The spindle of a light CNC rotary axis carries a chuck in front and a belt pulley behind, and lets 19 mm bar through. Distances run back from the chuck's mounting face: the chuck has a recess 72 mm across and 3.5 deep and three M8 threads on an 84 mm circle; two sealed bearings, 30 mm bore, 13 wide, with inner rings 38 mm across, start at 24 and 88 mm in a housing open to 55 mm, its front face at 21 mm. The pulley's hub lies from 101 to 129.5 mm, driven by a 5 x 5 x 20 key from 104 mm, and an M30 x 1.5 lock nut with a tab washer, 8.25 mm together, clamps hub and rear ring forward. A 250 N cut acts 115 mm ahead of the face, and the torque peaks at 17.6 N m. Dry chips are about; 1,000 a year.

A 100 mm flange on a 30 mm shaft would waste most of a bar, so the C45 blank is forged and then turned all over. The seats and the chuck's register are ground in one holding, so that they run true to each other. A wheel can't reach into a sharp corner between the register and the flange's face, and the metal left there would hold the chuck off the face. So the register has a groove in that corner, 1 mm wide and 0.3 mm deep. With the 0.5 mm chamfer in front, that leaves 1.5 mm of its 3 mm to centre the chuck.

The bore is 22 mm, which leaves 4 mm of wall in the bearings. The cut gives 250 x 0.1455 = 36.4 N m at the front bearing, or 21 MPa in the 29.4 mm undercut.

The front seat is 30.01 mm, a press fit. The rear is 29.99 mm, so the nut can shift that ring and take out end float. Between them the shaft is relieved to 29.4 mm, so the rear of the front seat is free for grinding.

A 37 mm collar touches only the front inner ring. Ahead of it a 54 mm hub nearly fills the housing's opening and keeps coarse chips out. Fine ones can pass the gap of 0.5 mm all round, and are left to the bearing's own seal.

The keyway is 2.5 mm deep and leaves 1.5 mm over the bore. It runs out through the thread, so it also takes the washer's tab.

CAD program (CadQuery, mm):

```python
"""Spindle. Its z runs rearward from the front of the pulley's hub, 101 mm behind the chuck's mounting face."""

import cadquery as cq

BLOCK_L = 80
FIT = 0.02
BEARING_D = 30
BEARING_W = 13
FRONT_SEAT = 30.01
REAR_SEAT = 29.99
COLLAR_D = 37
COLLAR_L = 1
FRONT_BEARING, REAR_BEARING = 3 - BLOCK_L, -BEARING_W  # their front faces
WAIST = [(FRONT_SEAT / 2, FRONT_BEARING + BEARING_W), (14.7, FRONT_BEARING + BEARING_W + 2), (14.7, REAR_BEARING - 3), (REAR_SEAT / 2, REAR_BEARING - 1)]
BORE, FLANGE_T = 22, 7
UNDERCUT = (29.4, 2)
HUB_D = 54
SPIGOT_H = 3
REGISTER_GROOVE = (1, 0.3)  # width and depth; the grinding wheel runs out in it
M8_CLEAR = 9
THREAD_FROM = 28
SPINDLE_END = 37
RELIEF_D = 27.8
RELIEF_W = 3
KEY_W = 5
KEY_FROM = 3
KEYWAY_FLOOR = 12.5
CHUCK_D = 100
CHUCK_L = 55
CHUCK_FACE = -156
RECESS_D = 72
BOLT_CIRCLE = 84
BOLT_ANGLE = 30
FLANGE_FACE = CHUCK_FACE + CHUCK_L


def section(*corners):
    """Half section of a turned piece, as (radius, z)."""
    return cq.Workplane("XZ").polyline(corners).close()


def key_outline(length):
    """A round-ended key, or its keyway, on the keyway's floor."""
    return (
        cq.Workplane("YZ", origin=(KEYWAY_FLOOR, 0, 0))
        .center(0, KEY_FROM + length / 2)
        .slot2D(length, KEY_W, 90)
    )


register, front, back = (RECESS_D - FIT) / 2, FLANGE_FACE - SPIGOT_H, FLANGE_FACE + FLANGE_T
collar, seat, relief = FRONT_BEARING - COLLAR_L, FRONT_BEARING + UNDERCUT[1], THREAD_FROM - RELIEF_W
runout, groove = FLANGE_FACE - REGISTER_GROOVE[0], register - REGISTER_GROOVE[1]
spindle = section(
    (BORE / 2, front), (register - 0.5, front), (register, front + 0.5), (register, runout), (groove, runout), (groove, FLANGE_FACE), (CHUCK_D / 2, FLANGE_FACE),
    (CHUCK_D / 2, back), (HUB_D / 2, back), (HUB_D / 2, collar), (COLLAR_D / 2, collar), (COLLAR_D / 2, FRONT_BEARING),
    (UNDERCUT[0] / 2, FRONT_BEARING), (UNDERCUT[0] / 2, seat), (FRONT_SEAT / 2, seat), *WAIST,
    (REAR_SEAT / 2, relief), (RELIEF_D / 2, relief), (RELIEF_D / 2, THREAD_FROM),
    (BEARING_D / 2, THREAD_FROM), (BEARING_D / 2, SPINDLE_END - 1), (BEARING_D / 2 - 1, SPINDLE_END), (BORE / 2, SPINDLE_END),
).revolve(360, (0, 0, 0), (0, 1, 0))
spindle = (
    spindle.copyWorkplane(cq.Workplane("XY", origin=(0, 0, back)))
    .polarArray(BOLT_CIRCLE / 2, -BOLT_ANGLE, 360, 3)
    .hole(M8_CLEAR)
)
spindle = spindle.cut(key_outline(SPINDLE_END + KEY_W).extrude(KEY_W))

result = spindle
```
